- One half of a clamp on the cross tube of a drone's landing gear. Two pairs hold the tube under the body, and at each tube end a single half closes a leg fitting that has the same seat.
- Tube: 16 mm outside, wall 1.5, 7075 aluminium. Datum is its axis.
- The body's flat underside lies 11 mm above the axis.
- M3 screws pass 11 mm to each side of the axis, square to the tube.
- The tube must neither turn nor slide, since that sets the angle of the legs.
- Worst load: about 23 N m of twist round the tube at a leg, from a landing on one end of a skid.
- The gear has to come apart for repair.
- 900 a year, one pattern for all places.

One pattern has to suit a pair and a single cap, so it is a plain half block: 30 across, 12 along the tube, and 11 from the axis to its flat back.

The split face is cut back 0.4 mm from the axis, so the screws squeeze the tube before the faces meet. The 3.2 mm screw holes leave 1.4 mm to the 16 mm seat and 2.4 mm to the outside.

Grip alone would leave the legs' angle to the fitter. A 2.98 mm hole through the 3 mm crown takes a pressed 3 mm dowel that enters the tube and keys it. Halves that need no key leave the hole empty.

The dowel can't do the work alone. 23 N m at 8 mm is 2.9 kN, about 640 MPa on the tube's wall, so the screws' grip must carry a good part. That needs a test.

It is 6061, profiled with its seat in one milling set-up, then drilled and reamed in a jig.

The model, in CadQuery:

```python
"""Tube clamp. One half; its origin is on the tube's axis, and the gap lets the screws squeeze."""

import cadquery as cq

SIDES = (1, -1)
CLEAR = {2: 2.2, 2.5: 2.7, 3: 3.2, 4: 4.2}  # close clearance holes
DOWEL_D, DOWEL_FIT = 3, 0.02  # dowels are pressed into holes reamed so much under size
TUBE_D = 16
CLAMP_T, CLAMP_W, CLAMP_H, CLAMP_GAP, CLAMP_SCREW_Y = 12, 30, 11, 0.4, 11

clamp = (
    cq.Workplane("XY", origin=(0, 0, CLAMP_GAP))
    .box(CLAMP_T, CLAMP_W, CLAMP_H - CLAMP_GAP, centered=(True, True, False))
    .cut(cq.Workplane("YZ").circle(TUBE_D / 2).extrude(CLAMP_T, both=True))
)
screw_holes = (
    cq.Workplane("XY")
    .pushPoints([(0, side * CLAMP_SCREW_Y) for side in SIDES])
    .circle(CLEAR[3] / 2)
    .extrude(CLAMP_H)
)
dowel_hole = cq.Workplane("XY").circle((DOWEL_D - DOWEL_FIT) / 2).extrude(CLAMP_H)

result = clamp.cut(screw_holes).cut(dowel_hole)
```
